- Base of a powered hand exoskeleton, strapped to the back of the hand; 20 a year.
- Datum: top face, under the cross shaft; x to the fingertips, y to the little finger.
- Two shaft posts at y ±43, feet 20 × 5, each with two 2.5 mm screws from below at x ±4.3. Each takes 150 N along x, 29 mm up.
- Servo on its side, case x −30.3 to 10.1, y −40 to −3.3, 20 high. Lugs seat at y −13.3; 2.9 mm screws at x −34.85 and 14.65, 5 and 15 mm up. Case up to 55 °C; a 2.4 mm thermal switch sits beneath. At stall the lugs pass on 4.4 N m about y.
- Controller screws: (−101.5, −24.2), (−100.3, 24.1), (−49.5, −19.1), (−49.5, 8.9).
- Circuit board screws: x −43.7 and −16.7, y 6.5 and 40.5.
- Thumb support: M3 at x −60 and −41, y −40.5.
- Straps 20 wide: palm at x 4.5, wrist at x −115.
- Leads need tying at (−36.5, −31), 20 mm up, and at (−99, 30), 2.6 mm up.

The warm servo rules out PLA, which softens near 55 °C; PETG bears about 70 °C. Twenty a year suit printing, flat on the skin side, with everything else rising from the deck.

The plate is 5 mm thick. Each post brings 150 × 29 = 4,350 N mm, so its foot sits in a pocket formed by pads 2 mm high, which spread that moment. Pockets leave a 1.2 mm floor where the plate bears little. The one under the controller narrows toward the servo, because the deck bends between posts and wrist strap. Another pocket leaves air under the servo and room for the thermal switch.

Two blocks, 7.5 wide and 20 high, take the servo's lugs. The rear one runs into a curved buttress 13 mm long, so that its load enters the deck without a sharp corner.

Ears carry the strap slots, 21.5 × 2.6, outside the posts and the boards. Bosses lift the boards by 2 and 3.4 mm. Two bridges take cable ties.

The model, in build123d:

```python
"""Platform. Its top face is z = 0."""

from build123d import *

DECK = 33  # the top face's height in the whole product; it shapes nothing here
PLATE = 5
HALF_OUTLINE = [(18, 51.5), (-9, 51.5), (-9, 46), (-64, 46), (-81, 36), (-102, 36), (-102, 41), (-132, 41)]
PALM_SLOT, WRIST_SLOT = (4.5, 48), (-115, 37.5)  # x and y of the strap slots
SLOT_LENGTH, SLOT_WIDTH = 21.5, 2.6
POST_Y = 43
POST_THICK = 5
POST_FOOT = 20
POST_SEAT = 2
POST_FIT = 0.15
POST_SCREWS_X = (-4.3, 4.3)
POST_PADS = [((-13, 18), (33, 46)), ((-26, 18), (-46, -40.35))]  # as high as the pockets; they spread the posts' moment
DECK_POCKETS = [((-126, -106), (-28, 27)), ((-39, -19), (12, 24)), ((-12, 8), (6, 30)), ((-28, 8), (-37, -6)), ((-25, -17), (-14, 3.5))]
TAPER_POCKET, TAPER_CORNER = [(-120, -20.5), (-92, -20.5), (-42, 14), (-85, 20.5), (-120, 20.5)], 9
POCKET_FLOOR, POCKET_CORNER = 1.2, 3
CLEAR_POST_SCREW, SINK_POST_SCREW = 2.7, 5.2
BLOCK_DEPTH, BLOCK_WIDTH, BLOCK_GAP = 15, 7.5, 0.3  # the servo's two blocks
BUTTRESS_L, BUTTRESS_TOP, WING_END_H, BUTTRESS_CLEAR = 13, 2.2, 3, 0.8
SERVO_PILOT, BOARD_PILOT = 2.5, 1.9  # for thread-forming screws 2.9 and 2.2
BOSS_D, UNO_BOSS, BOARD_BOSS = 5, 2, 3.4  # board seats
CLEAR_M3, SINK_M3 = 3.4, 6.8
LEAD_IN = 0.4
SERVO_L, SERVO_W, SERVO_AXIS = 40.4, 20, 10.1  # case; the output's axis from its front end
SERVO_HOLES = (49.5, 10)
SERVO_Y = -13.3
SERVO_MID = SERVO_AXIS - SERVO_L / 2
THUMB_SCREWS = [(-60, -40.5), (-41, -40.5)]
UNO_AT = (-115.5, -26.7, DECK + UNO_BOSS)
UNO_HOLES = [(14, 2.5), (15.2, 50.8), (66, 7.6), (66, 35.6)]
BOARD_AT = (-28.7, 23.5, DECK + BOARD_BOSS)
BOARD_SCREWS = [(x, y) for x in (-15, 12) for y in (-17, 17)]
TIE_W, TIE_T, SADDLE_W, SADDLE_L, SADDLE_ROOF = 2.5, 1, 3, 6, 1.4  # two cable ties take a pull off the plugs
BUNDLE_SADDLE, PAIR_SADDLE = (-36.5, -31, SERVO_W), (-99, 30, 2.6)  # x, y and height over the deck
ON_BASE = (Align.CENTER, Align.CENTER, Align.MIN)
UP = (0, 0, 1)
BACK = (-1, 0, 0)
LEFT = (0, 1, 0)


def block(x, y, z, mode=Mode.ADD):
    """A box between the given pairs of coordinates."""
    with Locations((sum(x) / 2, sum(y) / 2, sum(z) / 2)):
        Box(abs(x[1] - x[0]), abs(y[1] - y[0]), abs(z[1] - z[0]), mode=mode)


def pockets(spans):
    """Rounded rectangles between pairs of coordinates."""
    for x, y in spans:
        with Locations((sum(x) / 2, sum(y) / 2)):
            RectangleRounded(x[1] - x[0], y[1] - y[0], POCKET_CORNER)


def grid(size):
    return [(i * size[0] / 2, k * size[1] / 2) for i in (-1, 1) for k in (-1, 1)]


SERVO_SCREWS = [(SERVO_MID + x, SERVO_W / 2 + z) for x, z in grid(SERVO_HOLES)]  # x, and height over the deck
UNO_SEATS = [(UNO_AT[0] + x, UNO_AT[1] + y) for x, y in UNO_HOLES]
BOARD_SEATS = [(BOARD_AT[0] + x, BOARD_AT[1] + y) for x, y in BOARD_SCREWS]
POST_SCREWS = [(x, side * POST_Y) for side in (-1, 1) for x in POST_SCREWS_X]

half, mouth = POST_FOOT / 2 + POST_FIT, POST_PADS[0][1][1]
pocket = [(half, POST_Y - POST_THICK / 2 - POST_FIT), (half, mouth - 2 * LEAD_IN), (half + 2 * LEAD_IN, mouth)]
back = SERVO_MID - SERVO_L / 2 - BLOCK_GAP - BLOCK_WIDTH  # of the rear block
with BuildPart() as platform:
    with BuildSketch():
        Polygon(*HALF_OUTLINE, *[(x, -y) for x, y in reversed(HALF_OUTLINE)], align=None)
        with Locations(*[(x, side * y) for x, y in (PALM_SLOT, WRIST_SLOT) for side in (-1, 1)]):
            RectangleRounded(SLOT_LENGTH, SLOT_WIDTH, 0.6, mode=Mode.SUBTRACT)
    extrude(amount=-PLATE)
    chamfer(platform.faces().sort_by(Axis.Z)[0].outer_wire().edges(), LEAD_IN)  # the skin side
    for x, y in POST_PADS:
        block(x, y, (0, POST_SEAT))
    with BuildSketch():  # the posts' pockets, open outward
        Polygon(*pocket, *[(-x, y) for x, y in reversed(pocket)], align=None)
        mirror(about=Plane.XZ)
    extrude(amount=POST_SEAT, dir=UP, mode=Mode.SUBTRACT)
    with BuildSketch(Plane.XY.offset(POCKET_FLOOR - PLATE)) as hollows:
        Polygon(*TAPER_POCKET, align=None)
        fillet(hollows.vertices().sort_by(Axis.X)[2:], TAPER_CORNER)
        pockets(DECK_POCKETS)
    extrude(amount=PLATE - POCKET_FLOOR, mode=Mode.SUBTRACT)
    with Locations(*[Location((x, y, -PLATE), (180, 0, 0)) for x, y in POST_SCREWS]):
        CounterSinkHole(CLEAR_POST_SCREW / 2, SINK_POST_SCREW / 2, PLATE, 90)
    for (x, y, height), turn in ((BUNDLE_SADDLE, 90), (PAIR_SADDLE, 0)):
        with Locations(Location((x, y, 0), (0, 0, turn))):
            Box(SADDLE_L, SADDLE_W, height, align=ON_BASE)
            with Locations((0, 0, height - SADDLE_ROOF - TIE_T - 0.2)):
                Box(TIE_W + 0.4, SADDLE_W, TIE_T + 0.2, align=ON_BASE, mode=Mode.SUBTRACT)
    with Locations(*[(SERVO_MID + side * (SERVO_L / 2 + BLOCK_GAP + BLOCK_WIDTH / 2), SERVO_Y - BLOCK_DEPTH / 2) for side in (-1, 1)]):
        Box(BLOCK_WIDTH, BLOCK_DEPTH, SERVO_W, align=ON_BASE)
    for length, reach in ((BUTTRESS_L, -BLOCK_DEPTH), (BUTTRESS_L - BUTTRESS_CLEAR, -SERVO_Y)):  # the buttress, and its wing
        with BuildSketch(Plane.XZ.offset(-SERVO_Y)), Locations((back - BUTTRESS_L, 0)):
            Rectangle(length, SERVO_W, align=Align.MIN)
            with Locations((0, SERVO_W)):
                Ellipse(BUTTRESS_L - BUTTRESS_TOP, SERVO_W, mode=Mode.SUBTRACT)
        extrude(amount=reach, dir=LEFT)
    with BuildSketch(Plane.YZ.offset(back)):  # the wing falls toward the deck's middle
        Polygon((SERVO_Y, SERVO_W), (0, WING_END_H), (0, SERVO_W), align=None)
    extrude(amount=BUTTRESS_L, dir=BACK, mode=Mode.SUBTRACT)
    with Locations(*[Location((x, SERVO_Y, z), (-90, 0, 0)) for x, z in SERVO_SCREWS]):
        Hole(SERVO_PILOT / 2, 10)
    for seats, height in ((UNO_SEATS, UNO_BOSS), (BOARD_SEATS, BOARD_BOSS)):
        with Locations(*seats):
            Cylinder(BOSS_D / 2, height, align=ON_BASE)
        with Locations(*[(x, y, height) for x, y in seats]):
            Hole(BOARD_PILOT / 2, 5.6)
    with Locations(*[Location((x, y, -PLATE), (180, 0, 0)) for x, y in THUMB_SCREWS], Location((THUMB_SCREWS[0][0], -THUMB_SCREWS[0][1], -PLATE), (180, 0, 0))):  # the third hole, at y 40.5, takes no screw
        CounterSinkHole(CLEAR_M3 / 2, SINK_M3 / 2, PLATE, 90)

result = platform.part
```
